- Fixes a motor's wound stator to a standing axle inside a robot's wheel hub.
- Datum: the axle's 21 mm shoulder, measuring outboard.
- Axle: 16 mm, with a 5 × 5 × 10 mm round-ended key centred at 6.2 mm and rising 2 mm above the shaft. The motor's leads enter the axle just inboard of the shoulder and must stay free.
- Stator: bore 52 mm, outboard face at 7 mm, four M3 threads on a 60 mm circle. Its windings begin at radius 36 mm and stand 3 mm out of that face.
- The drum's wall turns at 11.5 mm.
- A bearing's standing inner ring, 20.4 mm across, begins at 12.5 mm. Its outer ring turns.
- Torque: 5 Nm steady, 12 Nm peak. The stator's heat should reach the axle.
- 800 a year.

Torque and heat both pass through this piece, so it is solid 6061, turned, with a broached keyway.

It seats on the axle's shoulder and fills only the outboard part of the stator's bore, which leaves the lead opening clear. A 51.96 mm pilot centres the stator. A flange 70 mm across and 3.5 mm thick lies on its face, 1 mm inside the windings and 1 mm short of the turning drum. The four M3 screws are countersunk so that they keep that gap.

A 20 mm hub runs on towards the bearing and stops 0.15 mm short of it, which is the bearings' end play. At 20 mm it can touch only the standing inner ring.

At 12 Nm the key presses with 12 / 0.009 = 1,330 N on 2 × 5 mm of straight flank. That is 133 MPa, about half of what 6061-T6 yields at.

CAD program (FreeCAD, mm):

```python
"""Stator carrier. z runs outboard from the stator's middle plane; the axle's shoulder, the brief's datum, lies at z = 3."""

import math
import FreeCAD as App
import Part
from FreeCAD import Vector

STATOR_SCREW_R = 30
STATOR_BORE = 52
STACK = 20
OUTER_BEARING_Z = 15.5
CARRIER_BORE = 16
CARRIER_Z = 3
KEY_W = 5
KEYWAY_TO = 10.3
CARRIER_FLANGE = 3.5
CLEAR = {3: 3.4, 4: 4.5, 5: 5.5, 6: 6.6}


def circle_of(radius, count, start=0):
    return [(radius * math.cos(a), radius * math.sin(a)) for a in (math.radians(start + 360 * k / count) for k in range(count))]


def half_section(points):
    """Half section (radius, z) of a round piece."""
    corners = [Vector(r, 0, z) for r, z in points]
    return Part.Face(Part.makePolygon(corners + corners[:1]))


def countersunk(m, position, depth):
    radius, head = CLEAR[m] / 2, 1.12 * m
    down = Vector(0, 0, -1)
    hole = Part.makeCylinder(radius, depth, position, down)
    sink = Part.makeCone(head, radius, head - radius, position, down)  # 90 degrees
    return hole.fuse(sink)


STATOR_BOLTS = circle_of(STATOR_SCREW_R, 4, 45)
CARRIER_FACE, CARRIER_END = STACK / 2 + CARRIER_FLANGE, OUTER_BEARING_Z - 0.15  # the bearings keep this much end play
CARRIER_PILOT = [(STATOR_BORE / 2 - 0.52, CARRIER_Z), (STATOR_BORE / 2 - 0.02, CARRIER_Z + 0.5), (STATOR_BORE / 2 - 0.02, STACK / 2), (35, STACK / 2),
                 (35, CARRIER_FACE)]
CARRIER_BACK = [(10, CARRIER_FACE), (10, CARRIER_END)]
CARRIER_INSIDE = [(CARRIER_BORE / 2 + 0.5, CARRIER_Z), (CARRIER_BORE / 2, CARRIER_Z + 0.5), (CARRIER_BORE / 2, CARRIER_END)]

carrier = half_section(CARRIER_PILOT + CARRIER_BACK + CARRIER_INSIDE[::-1]).revolve(Vector(0, 0, 0), Vector(0, 0, 1), 360)
carrier = carrier.cut(Part.makeBox(KEYWAY_TO, KEY_W, 2 * OUTER_BEARING_Z, Vector(0, -KEY_W / 2, 0)))
for x, y in STATOR_BOLTS:
    carrier = carrier.cut(countersunk(3, Vector(x, y, CARRIER_FACE), 2 * CARRIER_FLANGE))

result = carrier
Part.show(result)
```
